Two springs, one on each side of a hook's body, shut its gate. This is the upper one. The datum is the gate's pivot, with x toward the eye, y into the hook and z up from the mid-plane; sizes in mm.

- It sits round a boss 17.6 across at its foot, in a seat of 11.5 radius, between a floor at z = 2.1 and the gate's cheek at z = 9.
- It pushes on the inner face of the gate's web, at y = −7.7 when shut. The web's heel ends at x = −16 and must be cleared.
- It anchors in a 2.5 hole through the body at (−12, 11). The other spring uses the hole below z = 0.
- The gate opens 48° clockwise. Its tip is 108 from the pivot, where this spring must give at least 1.5 N shut and at most 12.5 N open.
- Wet, dusty sites. 60,000 a year.

A torsion spring fits the ring of space round the boss. I coil it from 1.7 mm hard-drawn spring wire. Fitted in the shut hook, as programmed, it has 21 mm mean diameter and about 2.5 turns, which fill z = 2.25 to 8.4. It must be coiled 36° less wound, at 21.9 mm mean diameter: coiled at 21 mm, its bore would shrink to about 17.5 mm in the open gate and leave no room for the boss. Opening winds it tighter: the bore shrinks from 19.3 to about 18.3 mm and still clears the boss.

With its legs it gives about 440 N·mm per radian. Fitted 36° wound up, it makes 275 N·mm, or 2.5 N at the gate's tip. At 84° it makes 640 N·mm, or 6 N. The wire then sees 32 × 640/(π × 1.7³) = 1,330 MPa, which wire of about 2,000 MPa stands.

The long leg arches over the heel and presses on the web 62 mm from the pivot. The other end bends down into the hole and stops at z = 0.2, short of its partner. Wire forming, stress relief, zinc and baking finish it.

The part in CadQuery (millimetres):

```python
"""Gate spring, drawn as fitted in the shut hook. Free, its long leg stands 36 degrees further anticlockwise, seen from above."""

from math import acos, atan2, cos, degrees, radians, sin
import cadquery as cq

GATE_T = 3.5
GATE_WEB = -11.2
GATE_FLOOR = GATE_WEB + GATE_T
GATE_WIRE = 1.7
COIL_GAP = 0.05
WIRE_BEND_R = 3
GATE_HOOK = cq.Vector(-12, 11)
GATE_SPRING = dict(wire=GATE_WIRE, coil=10.5, turns=2, hand=1, inner=3.1,
                   leg=[cq.Vector(-62, GATE_FLOOR + GATE_WIRE / 2), cq.Vector(-17, -5.1)], hook=GATE_HOOK, end=0.2)


def polar(radius, angle):
    return cq.Vector(radius * cos(radians(angle)), radius * sin(radians(angle)))


def coil_run(wire, coil, leg, hook, inner, turns, hand):
    """Where a spring's coil starts (angle), how far it winds (degrees) and how high it ends. hand: 1 if it winds anticlockwise from the leg."""
    start = degrees(atan2(leg[-1].y, leg[-1].x) + hand * acos(coil / leg[-1].Length))
    stop = degrees(atan2(hook.y, hook.x) - hand * acos(coil / hook.Length))
    wound = 360 * turns + hand * (stop - start) % 360
    return start, wound, inner + (wire + COIL_GAP) * wound / 360


def make_spring(wire, coil, leg, hook, end, inner, turns, hand):
    """Leg, coil, arm and hook, of one wire, on the body's upper side."""
    start, wound, outer = coil_run(wire, coil, leg, hook, inner, turns, hand)
    steps, z = round(wound / 15), cq.Vector(0, 0, 1)
    points = [polar(coil, start + hand * wound * k / steps) + z * (inner + (outer - inner) * k / steps) for k in range(steps + 1)]
    corners = [*(p + z * inner for p in leg), points[0]]
    bend = hook + z * outer
    foot = cq.Wire.makePolygon(corners).fillet(WIRE_BEND_R)
    arm = cq.Wire.makePolygon([points[-1], bend, hook + z * end]).fillet(WIRE_BEND_R)
    tangents = [(points[0] - corners[-2]).normalized(), (bend - points[-1]).normalized()]
    winding = cq.Edge.makeSpline(points, tangents=tangents, scale=False)
    path = cq.Wire.assembleEdges([*foot.Edges(), winding, *arm.Edges()])
    return (
        cq.Workplane(cq.Plane(origin=corners[0], xDir=z, normal=corners[1] - corners[0]))
        .circle(wire / 2)
        .sweep(path, transition="transformed", clean=False)
    )


result = make_spring(**GATE_SPRING)
```
